Holds two inductive sensors behind a gripper's housing, so that a moving steel cam passes them at a fixed gap.

- Datum: the housing flange's back face, on the fixing screw's axis; y away from the housing, z along the cam's stroke.
- Flange: from z -4 to z 3, with a keyway along z, 6 mm wide and 0.6 deep, and an M2.5 thread on the datum's axis.
- Sensors: square barrels, 6 × 6 × 24 mm, upright at x ±6. Their sensing faces look toward the housing and must lie at y 3.0, which sets a 0.5 mm gap to the cam.
- Each sensor is set along z on its own, and the two end up 8 mm apart in height.
- Sensing spots: range 1 mm, 3 mm above each barrel's lower end. They end up at z -5.3 on the sensor at x -6, and at z -13.3 on the one at x 6.
- Clamping torque on a sensor: 0.1 N m at most; tools reach it only from behind.
- Dry hall; 1,000 a year.

The gap must not depend on the fitter, so each sensor slides in a square sleeve whose front wall is the seat. An M3 set screw from behind presses the barrel onto that wall at y 3.0, and only the height is left to adjust.

The sleeves are 6.1 mm square for the 6 mm barrels. A cutter would leave round corners, so after milling from 7075-T6 flat bar they are broached. Hard anodising follows, with the threads masked.

The block is 21.2 mm long, 11.9 deep and 5.6 high, which stays within the flange's height. The back wall is 2.8 mm thick to give the set screws their thread. The side walls are 1.55 mm, enough for so light a clamp.

A tongue 5.92 mm wide and 0.5 mm high fits the keyway and keeps the sensors upright. One M2.5 screw through the web between the sleeves then does for fastening.

The model, in build123d:

```python
"""Switch holder. Two square sleeves; a set screw presses each switch onto its seat. Origin: on the flange's back face, on the screw's axis."""

from math import radians, tan
from build123d import *

EDGE = 0.3  # broken edges; the mouths of the set screws' holes get half
LEAD_IN = 0.5  # corner radius of the block's outline
BASE_Z = 98.5
CYLINDER_H = 20.5
PIVOT_DROP = 16.5
STROKE = 4.4
CAM_T = 4.2
CAM_UP = 4.2
SWITCH_X = 6
SWITCH_STAND_OFF = 3  # three ranges of free air between a sensing face and the flange
SWITCH_BAND = 0.3  # as set here, each switch is on over this much of its end of the stroke
HOLDER_L = 21.2
HOLDER_H = 5.6
HOLDER_WALL = 2.8
HOLDER_POCKET = 6.1
TONGUE_W = 5.92
TONGUE_H = 0.5
HOLDER_HOLE = 2.9
JOINT_Z = BASE_Z - CYLINDER_H
PIVOT_Z = JOINT_Z - PIVOT_DROP
BAR_Z = PIVOT_Z + STROKE / 2
CAM_Z = BAR_Z + CAM_UP
SWITCHES = [(-SWITCH_X, CAM_Z + CAM_T / 2 - SWITCH_BAND), (SWITCH_X, CAM_Z - STROKE - CAM_T / 2 + SWITCH_BAND)]  # shut, then open
HOLDER_T = SWITCH_STAND_OFF + HOLDER_POCKET + HOLDER_WALL


class ChamferedHole(BasePartObject):
    """A flat-bottomed hole whose mouth is chamfered by the given width."""

    def __init__(self, diameter, depth, width=EDGE, angle=90):
        r, drop = diameter / 2, width / tan(radians(angle / 2))
        section = Wire.make_polygon([(0, 0, width), (r + width, 0, width), (r + width, 0, 0), (r, 0, -drop), (r, 0, -depth), (0, 0, -depth)])
        super().__init__(Solid.revolve(Face(section), 360, Axis.Z), mode=Mode.SUBTRACT)


def holder_outline():
    with BuildSketch() as outline:
        RectangleRounded(HOLDER_L, HOLDER_H, LEAD_IN)
    return outline.sketch


with BuildPart() as holder:
    extrude(Plane.XZ * holder_outline(), -HOLDER_T)
    chamfer(holder.edges().group_by(Axis.Y)[-1], EDGE)
    Box(TONGUE_W, 2 * TONGUE_H, HOLDER_H)
    with Locations(*[(x, SWITCH_STAND_OFF + HOLDER_POCKET / 2) for x, _ in SWITCHES]):
        Box(HOLDER_POCKET, HOLDER_POCKET, HOLDER_H, mode=Mode.SUBTRACT)
    with Locations(Plane((0, HOLDER_T, 0), x_dir=(1, 0, 0), z_dir=(0, 1, 0))):
        Hole(HOLDER_HOLE / 2)
        with Locations(*[(x, 0) for x, _ in SWITCHES]):
            ChamferedHole(3, HOLDER_WALL + 1, EDGE / 2)

result = holder.part
```
